On top of a palm-sized toy drone, an infrared emitter looks up and a receiver beside it watches for echoes. One piece has to hold both and take the knocks of a catching hand.

Datum: body axis, z up from the floor, front −y; mm.

- Deck: flat, z 42.4, radius 12.2. Ø1.1 screw pilots for 1.4 screws at (±5.2, 7.4). Opening: Ø5.5 at y 6.8, with a 4.9 wide slot running back to y 11.1.
- Deck supports at x ±3.6 reach back to y 14.5.
- Emitter: Ø3, 4.2 tall above its flange, which seats at z 40, y 6.8.
- Receiver: 5 × 5.6 × 2.6, centre y 13.1, lens top z 49.2. Its three leads bend down in front and end in a 4.5 × 1.3 plug.
- No direct light from emitter to receiver.
- 15 N downward from a hand, which must not touch the lens.
- The cage's lowest points hang at z 44.2 over (±10.2, 5.6).
- Yearly need: 200,000.

Stray light decides the shape. The emitter sits deep in a tube, under a 2 mm stop. The tube's mouth is cut at 28°, so that the receiver lies below the plane of the cut and sees no lit wall.

Both devices are glued in, which settles the material: ABS bonds well. It must be pigmented with carbon black, because pale or merely dyed ABS can let infrared through the tube's wall. It is injection moulded, with a 1 mm plate that stays under the cage's lowest points.

The receiver lies in a 2 mm deep pocket with 0.15 mm of play a side. A slot at its front edge, 4.9 × 1.6 mm, lets the plug through and is then filled with black glue.

Two posts stand at x ±3.6, 1.3 mm behind the ends of the deck's supports. They end at z 50.4, 1.2 mm above the lens, so a flat hand meets them first. If one post takes the whole 15 N, its 1.4 mm tip sees 9.7 MPa, and half the plate's width bends at 15 × 1.3 / (4.75 × 1² / 6) = 25 MPa.

CAD program (build123d, mm):

```python
"""Sensor holder."""

import math
from functools import cache
from build123d import *

DRAFT = 0.7
LEAN = math.tan(math.radians(DRAFT))
ABS_WALL = 1
CLEAR_D = 1.6
EYE_BORE = 3.1
LED_H = 4.2
DECK_R = 12.2
DECK_Z = 42.4
HOLDER_TOP = DECK_Z + ABS_WALL
RECEIVER_Y = 13.1
RECEIVER_W = 5
RECEIVER_L = 5.6
RECEIVER_H = 2.6
POST_X, POST_Y, POST_D, POST_TOP = 3.6, 15.8, 1.9, 50.4
HOLDER_FRONT, POCKET_WALL, PLUG_SLOT_W, PLUG_SLOT_Y = 2.2, 1.1, 4.9, (9.5, 11.1)
UP_EYE_Y, UP_EYE_Z, UP_EYE_TUBE_D, UP_EYE_TOP = 6.8, 40, 5.2, 47
UP_EYE_STOP_D, UP_EYE_SLANT = 2, 28
HOLDER_SCREWS = [(-5.2, 7.4), (5.2, 7.4)]


def polar(r, degrees):
    return r * math.cos(math.radians(degrees)), r * math.sin(math.radians(degrees))


def turned(profile):
    """A profile of (r, z) revolved about z."""
    with BuildPart() as body:
        with BuildSketch(Plane.XZ):
            Polygon(*profile, align=None)
        revolve(axis=Axis.Z)
    return body.part


def block(x0, x1, y0, y1, z0, z1):
    """A box with these sides at z0, drafted toward z1."""
    long, wide, high = abs(x1 - x0), abs(y1 - y0), abs(z1 - z0)
    less = high * LEAN
    with BuildPart() as body:
        with Locations(((x0 + x1) / 2, (y0 + y1) / 2, (z0 + z1) / 2)):
            Wedge(long, high, wide, less, less, long - less, wide - less, rotation=(math.copysign(90, z1 - z0), 0, 0))
    return body.part


def up_eye_tube():
    """The upward emitter's tube. Its mouth slants, and the whole receiver lies under that plane, so that it sees no lit wall."""
    r, stop, tip = UP_EYE_TUBE_D / 2, UP_EYE_STOP_D / 2, UP_EYE_Z + LED_H
    with BuildPart() as tube:
        add(turned([(0, UP_EYE_Z), (r - 0.04, UP_EYE_Z), (r, DECK_Z), (r - 0.04, tip - 0.3), (stop + ABS_WALL + 0.05, tip + 0.7), (stop + ABS_WALL, UP_EYE_TOP), (0, UP_EYE_TOP)]))
        split(bisect_by=Plane((0, stop, UP_EYE_TOP), z_dir=(0, *polar(1, 90 + UP_EYE_SLANT))), keep=Keep.BOTTOM)
    return tube.part


def up_eye_bore():
    """The emitter's seat, and over its lens a narrow stop that keeps the beam off the cage."""
    stop, tip = UP_EYE_STOP_D / 2, UP_EYE_Z + LED_H
    return turned([(0, UP_EYE_Z), (EYE_BORE / 2 + 0.05, UP_EYE_Z), (EYE_BORE / 2, tip - 0.85), (stop + 0.04, tip - 0.25), (stop, UP_EYE_TOP + 1), (0, UP_EYE_TOP + 1)])


@cache
def make_sensor_holder():
    half, back = RECEIVER_W / 2 + POCKET_WALL + 0.1, RECEIVER_Y + RECEIVER_L / 2 + POCKET_WALL + 0.1
    with BuildPart() as holder:
        with BuildSketch(Plane.XY.offset(DECK_Z)) as plan:
            Circle(DECK_R - 0.1)
            Rectangle(2 * POST_X + POST_D + 0.4, POST_Y + POST_D / 2 + 0.45, align=(Align.CENTER, Align.MIN))
            with Locations((0, HOLDER_FRONT)):
                Rectangle(4 * DECK_R, 4 * DECK_R, align=(Align.CENTER, Align.MIN), mode=Mode.INTERSECT)
            fillet(plan.vertices().group_by(Axis.Y)[-1], 1.1)
        extrude(amount=ABS_WALL)
        # Pocket for the receiver, whose walls run on past the slot to the tube, and the two posts that guard it
        add(block(-half, half, UP_EYE_Y + 1.7, back, HOLDER_TOP, HOLDER_TOP + 2))
        for way in (-1, 1):
            add(turned([(0, HOLDER_TOP), (POST_D / 2 + 0.1, HOLDER_TOP), (POST_D / 2 - 0.05, POST_TOP - 0.2), (POST_D / 2 - 0.25, POST_TOP), (0, POST_TOP)]).moved(Pos(way * POST_X, POST_Y)))
        with Locations((0, RECEIVER_Y, HOLDER_TOP)):
            Box(RECEIVER_W + 0.3, RECEIVER_L + 0.3, RECEIVER_H, align=(Align.CENTER, Align.CENTER, Align.MIN), mode=Mode.SUBTRACT)
        # The upward emitter's tube, a slot that passes the receiver's plug and is then filled by its black glue, screw holes
        with Locations((0, UP_EYE_Y)):
            add(up_eye_tube())
            add(up_eye_bore(), mode=Mode.SUBTRACT)
        with Locations((0, PLUG_SLOT_Y[0], DECK_Z)):
            Box(PLUG_SLOT_W, PLUG_SLOT_Y[1] - PLUG_SLOT_Y[0], ABS_WALL + 2, align=(Align.CENTER, Align.MIN, Align.MIN), mode=Mode.SUBTRACT)
        with Locations(*[(x, y, DECK_Z) for x, y in HOLDER_SCREWS]):
            Cylinder(CLEAR_D / 2, 3, mode=Mode.SUBTRACT)
    return holder.part


result = make_sensor_holder()
```
